- Sits between an intercom speaker and the inside of a robot's rear panel, so that rain which enters the grille can't get past the speaker's frame.
- Speaker: square plastic frame of 76 with corners of radius 8; round cone opening of 62; the speaker itself is weatherproof.
- Panel: flat painted aluminium. Its grille holes lie within a circle of 58.5.
- Four M4 screws on a 62 x 62 square.
- Gap when screwed down: 1 mm.
- The joint should also keep the frame from buzzing on the metal.
- Yearly need: 200.

Rubber answers both demands: it seals, and it parts the plastic frame from the metal panel so that they can't buzz. EPDM lasts outdoors. The sheet is 1.2 thick, pressed to the 1 mm gap.

I give it the frame's outline, 76 square with corners of 8, so that the whole frame is supported and the screws don't bend its corners.

The opening is 62, the same as the cone's. It leaves every grille hole free, with 1.75 mm to spare, so the gasket takes nothing from the sound. The ring is narrowest in the middle of each side, at 7 mm. The screws sit in the corners, where there is most rubber: their 4.5 mm holes lie 10.6 from the opening. A laser cuts it from sheet.

The model, in build123d:

```python
"""Speaker gasket."""

from build123d import *

RUBBER_T = 1.2
SPEAKER = (76, 62)
SPEAKER_GRID = 62
CLEAR = {2.5: 2.9, 3: 3.4, 4: 4.5, 5: 5.5, 6: 6.6, 8: 9}
DOWN = (Align.CENTER, Align.CENTER, Align.MAX)
FLIP = Rot(180, 0, 0)


def grid(across, along):
    return [(x * across / 2, y * along / 2) for x in (-1, 1) for y in (-1, 1)]


def spots(face, points, z=0):
    """Places on a face, its z pointing out of the work."""
    return [face * Pos(x, y, z) for x, y in points]


def beneath(face, points, z=0):
    """The same places, seen from the other side."""
    return [place * FLIP for place in spots(face, points, z)]


def drill(places, d, depth):
    with Locations(*places):
        Cylinder(d / 2, depth, align=DOWN, mode=Mode.SUBTRACT)


def slab(size, radius, z=0, at=(0, 0), mode=Mode.ADD):
    """A block with round upright corners, standing on z."""
    with BuildSketch(Plane.XY.offset(z)) as plan:
        with Locations(at):
            RectangleRounded(size[0], size[1], radius)
    extrude(plan.sketch, amount=size[2], mode=mode)


HERE = Location()

with BuildPart() as gasket:
    slab((SPEAKER[0], SPEAKER[0], RUBBER_T), 8)
    drill([FLIP], SPEAKER[1], RUBBER_T)
    drill(beneath(HERE, grid(SPEAKER_GRID, SPEAKER_GRID)), CLEAR[4], RUBBER_T)

result = gasket.part
```
